A 1.6 mm circuit board forms the roof of a 0.5 mm deep measuring channel in our gas flow controller. If gas pressure bows the board, the reading shifts. This part lies on top of the board and keeps it flat.

Datum is the channel's centre. Pressure acts on the board inside a 15.5 mm circle and can reach 10 bar in a fault. Four M2 × 12 screws at x ±8.2, y ±5.3 mm, with 4 mm heads, clamp this part, the board and a 4 mm housing to an aluminium block tapped 5.5 mm deep. The board is 33.4 × 21.2 mm, reaches from y −12.2 to 9 mm and carries its circuit around this part, so leave its border free. Another board stands upright at y 9 mm.

It works indoors at 0 to 50 °C, outside the gas. Quantity: 2,000 a year.

Stiffness decides this part. At 10 bar the board is pushed up with π/4 × 15.5² × 1 MPa = 189 N, and any bow deepens a channel only 0.5 mm deep.

The screws limit the thickness. At 2.9 mm, 12 − 2.9 − 1.6 − 4 = 3.5 mm of screw is left in the aluminium thread. Within that height steel is nearly three times as stiff as aluminium. The remaining bow is estimated at 0.002 mm, still to be tested.

The plate is laser-cut from 304 sheet and ground. Both faces are ground, so it can be fitted either way up, and stainless needs no plating over them. Its width of 15.6 mm just covers the pressure circle and leaves the board's border to the circuit. The length of 22 mm puts 1.6 mm of metal beyond the 2.4 mm screw holes.

The part in OpenSCAD (millimetres):

```openscad
// Backup plate. Bears the 190 N that 10 bar puts on the sensor board, so that the channel keeps its depth.

$fn = 96;

SENSOR_L = 22;
SENSOR_R = 2;
SENSOR_SCREWS = [for (x = [-8.2, 8.2], y = [-5.3, 5.3]) [x, y]];
BACKUP_W = 15.6;
BACKUP_T = 2.9;
M2_CLEAR = 2.4;
eps = 0.01;

module rounded_rectangle(length, width, r) {
    offset(r = r)
        square([length - 2 * r, width - 2 * r], center = true);
}

difference() {
    linear_extrude(height = BACKUP_T)
        rounded_rectangle(SENSOR_L, BACKUP_W, SENSOR_R);
    for (pos = SENSOR_SCREWS)
        translate([pos[0], pos[1], -eps])
            cylinder(d = M2_CLEAR, h = BACKUP_T + 2 * eps);
}
```
